On the right wall of a greenhouse weeding robot, an emergency stop switch must face straight up, so that a blow on it goes into the ground; this part carries it and keeps splashes off its terminals. The wall is 1.52 mm sheet with four 3.4 mm holes 18.5 mm to each side of a centre point and 13.5 mm above and below it, and an 8 mm lead hole 8 mm below that point. The switch needs a 16.2 mm hole, has a 28 mm head and a 19 mm nut, and reaches 30 mm below the surface it sits on; its axis may be at most 25 mm from the wall, or the robot tips too easily. Blows reach 100 N, and the stop's background has to be yellow. Twenty are needed each year.

A box open toward the wall does both jobs: the wall closes it, and sealant under its rim keeps water out. It is 48 x 38 mm and stands out 40 mm.

The switch sits 23 mm from the wall, which leaves 9 mm between its head and the sheet. Its top wall is 4 mm, the others 3 mm. Below the top there is 31 mm of room, so 5 mm remains under the terminals for the leads.

Four 9 mm square pillars in the corners take melted-in M3 inserts, with screws from inside the cover. They leave 28 mm between them for the switch's nut. A 100 N blow pulls on each upper insert with about 100 x 23 / 27 / 2 = 43 N.

Yellow ASA needs no paint and stands the sun. The box is printed solid on its outer wall, open side up.

The model, in CadQuery:

```python
"""Stop pod. The origin is the centre point between the screw holes, on the wall's outer face; z points out of the wall and y up, so the switch faces BACK here."""

import cadquery as cq

INSERT_D, INSERT_L = 4, 5  # hole and length of an M3 heat-set insert
BUTTON_HOLE = 16.2
POD_W = 48
POD_H = 38
POD_OUT = 40
POD_WALL = 3
POD_TOP = 4
STOP_OUT = 23
POD_SCREWS = [(u, v) for u in (-18.5, 18.5) for v in (-13.5, 13.5)]
BOSS_D = 9

pod = (
    cq.Workplane("XY")
    .box(POD_W, POD_H, POD_OUT, centered=(True, True, False))
    .edges("|Z")
    .fillet(3)
    .faces(">Z")
    .edges()
    .chamfer(1)
)

bosses = (
    cq.Workplane("XY")
    .pushPoints(POD_SCREWS)
    .box(BOSS_D, BOSS_D, POD_OUT - POD_WALL, centered=(True, True, False))
    .edges("|Z")
    .fillet(2)
)
cavity = (
    cq.Workplane("XY")
    .center(0, (POD_WALL - POD_TOP) / 2)
    .rect(POD_W - 2 * POD_WALL, POD_H - POD_WALL - POD_TOP)
    .extrude(POD_OUT - POD_WALL)
    .cut(bosses)
)
pod = pod.cut(cavity)

button_hole = (
    cq.Workplane("XZ", origin=(0, POD_H / 2, STOP_OUT))
    .circle(BUTTON_HOLE / 2)
    .extrude(POD_TOP)
)
insert_holes = (
    cq.Workplane("XY")
    .pushPoints(POD_SCREWS)
    .circle(INSERT_D / 2)
    .extrude(INSERT_L + 1)
)

result = pod.cut(button_hole).cut(insert_holes)
```
